In a robot's wrist brake, a toothed steel wheel must slip on its shaft at 0.3 N m when a pin stops it. It is squeezed with 65 N between two friction pieces that turn with the shaft, and this is the friction piece. The shaft is threaded M20 x 0.5 and has two flats 18.6 mm apart. The wheel has a 20.25 mm bore and its tooth gaps begin at about 27.7 mm diameter. One piece is backed by a wave spring, 20.4 to 27 mm, the other by a ring nut of 27 mm. Slips are short and rare, and the pair runs dry. With two in each of three joints, 12,000 are needed a year.

Steel on steel would gall when it slips dry, so the piece is phosphor bronze, stamped from 0.5 mm strip. One shape serves both sides of the wheel.

It is 27 mm across, like the spring and the nut, and stays inside the tooth gaps where the pin drops. The rubbing face from 20.25 to 27 mm has 250 mm², so 65 N presses it with only 0.26 MPa. Two faces at 11.8 mm mean radius, with friction 0.2, give 2 x 0.2 x 65 x 0.0118 = 0.31 N m.

The hole is a 20.1 mm circle cut by two flats 18.75 mm apart. It passes over the thread and has 0.15 mm of play on the shaft's flats, so the spring can push it along freely. Each washer passes on 0.15 N m. On flats about 7.4 mm long that is a pair of 20 N forces at the corners, which 0.5 mm of bronze takes easily.

The part in OpenSCAD (millimetres):

```openscad
// Small brake washer.

$fn = 96;

FLAT_PLAY = 0.15;  // across the motor shaft's flats
brake_washer = [27, 0.5, 18.6];  // outside, thickness, across the shaft's flats
brake_thread = 20;

eps = 0.01;

module washer_bore() {
    intersection() {
        circle(d = brake_thread + 0.1);
        square([brake_washer[0], brake_washer[2] + FLAT_PLAY], center = true);
    }
}

difference() {
    cylinder(d = brake_washer[0], h = brake_washer[1]);
    translate([0, 0, -eps])
        linear_extrude(brake_washer[1] + 2 * eps)
            washer_bore();
}
```
